Design the bearing for a small acetal pinion that runs under water, with sand about. Four to a machine, 120,000 a year.

Measure from the outer face of the ASA guard that carries it, inward positive. The guard's bore is 20 mm, straight for 3 mm, then narrows to 19.7 at its end, 20 mm in. Behind that end there is free room 25 mm across as far as 23 mm; from there on, stay within 20 mm.

The pinion's journal is 16.0 mm at its tooth face, which stands at -2.4, and tapers 0.55 degrees a side to 15.4 at 26.5. A gear hub's flat face follows at 26.6. The bush locates the pinion endways between these two faces.

It turns at 84 rpm. The tooth force is 36 N in normal running and 107 N in a jam, centred at -9.5, outside the bearing. It must go in by hand from outside and stay there.

In a plain bearing acetal wears badly on acetal, so I choose HDPE. It runs on water alone, grit can sink into it, and chlorine doesn't harm it.

The load hangs outside the bearing, so length matters. The sleeve fills the space between the two faces: 28.2 mm, with 0.3 mm of play at the teeth and 0.5 at the hub. In a jam the outer end then carries about 150 N; with a shorter hold on the journal it would carry more. The bore tapers with the journal, so the clearance as moulded is 0.25 mm on the diameter all along, and the core pin still draws. Once the bush is pressed in, its outer 3 mm close by up to 0.08 mm, which leaves about 0.17 there; farther in the squeeze fades, and it ends about 9.5 mm from the guard's face.

A 25 mm flange, 2.1 mm thick, rests on the guard's face and takes end thrust. The sleeve is a light press fit over the bore's straight 3 mm. At the far end a 20.4 mm bead with a long ramp snaps out behind the 19.7 mm opening, so no screw or glue is needed. On a closed ring the bead wouldn't go in by hand: the ring would have to shrink by 0.4 mm to enter the 20 mm bore, and that takes a push of some 600 N where a hand gives about 100. So four slots, 1.5 mm wide at the sleeve's inner end, run from there to 8 mm from the guard's face; they narrow a little on the way, so that their core draws too. The bead then passes with about 20 N and the press fit takes about 60 N more, 80 in all, and the journal keeps the four fingers from bending back. Where they stand out of the guard's bore the fingers give under load, so the journal is held only to about 20 mm in, and in a jam the outer end carries about 150 N, where that of a closed sleeve would carry 140. A countersink clears the root of the journal.

CAD program (CadQuery, mm):

```python
"""Pinion bush. Its bead snaps out behind the inner end of the guard's bore. z points outward, and the guard's outer face is at z = 170."""

import math
import cadquery as cq

LEAST = 0.55
LAND = 3


def tan(angle):
    return math.tan(math.radians(angle))


CLIP_AT = 170
HEX_ROOT = 143.5
JOURNAL_D = 16
PINION_IN = 172.4
SPIGOT_IN = 150
SLEEVE_D = 20
BEAD_AT = SPIGOT_IN - 0.2
SLOT = 1.5  # width at the sleeve's inner end
SLOT_END = CLIP_AT - 8


def turned(profile):
    """A half section (r, z), revolved about z."""
    return cq.Workplane("XZ").polyline(profile).close().revolve(360, (0, 0, 0), (0, 1, 0))


def peg(d, z0, z1, draft=0):
    """A round of diameter d at z0 that narrows toward z1 by the draft."""
    tip = d / 2 - abs(z1 - z0) * tan(draft)
    return turned([(0, z0), (d / 2, z0), (tip, z1), (0, z1)])


def seat(d, z0, z1, draft=LEAST):
    """A round that is straight at z0, where it grips, and then narrows toward z1."""
    land = z0 + math.copysign(LAND, z1 - z0)
    return turned([(0, z0), (d / 2, z0), (d / 2, land), (d / 2 - abs(z1 - land) * tan(draft), z1), (0, z1)])


flange, bead, r = PINION_IN - 0.3, BEAD_AT, SLEEVE_D / 2
# A slot right across the sleeve, which narrows outward for draft
wide, narrow = SLOT / 2, SLOT / 2 - (SLOT_END - HEX_ROOT) * tan(LEAST)
slot = (
    cq.Workplane("XZ")
    .polyline([(-wide, HEX_ROOT), (wide, HEX_ROOT), (narrow, SLOT_END), (-narrow, SLOT_END)])
    .close()
    .extrude(15, both=True)
)
bush = (
    peg(25, CLIP_AT, flange)
    .union(seat(SLEEVE_D + 0.08, CLIP_AT, HEX_ROOT + 0.4, draft=0.9))
    .union(turned([(0, bead), (r + 0.2, bead), (r + 0.2, bead - 0.5), (r - 0.4, bead - 2.8), (0, bead - 2.8)]))
    .cut(peg(JOURNAL_D + 0.25, PINION_IN + 1, HEX_ROOT, draft=LEAST))
    .cut(peg(JOURNAL_D + 1.1, flange, flange - 1, draft=45))
    # Two cuts make four fingers, which let the bead spring in
    .cut(slot)
    .cut(slot.rotate((0, 0, 0), (0, 0, 1), 90))
)

result = bush
```
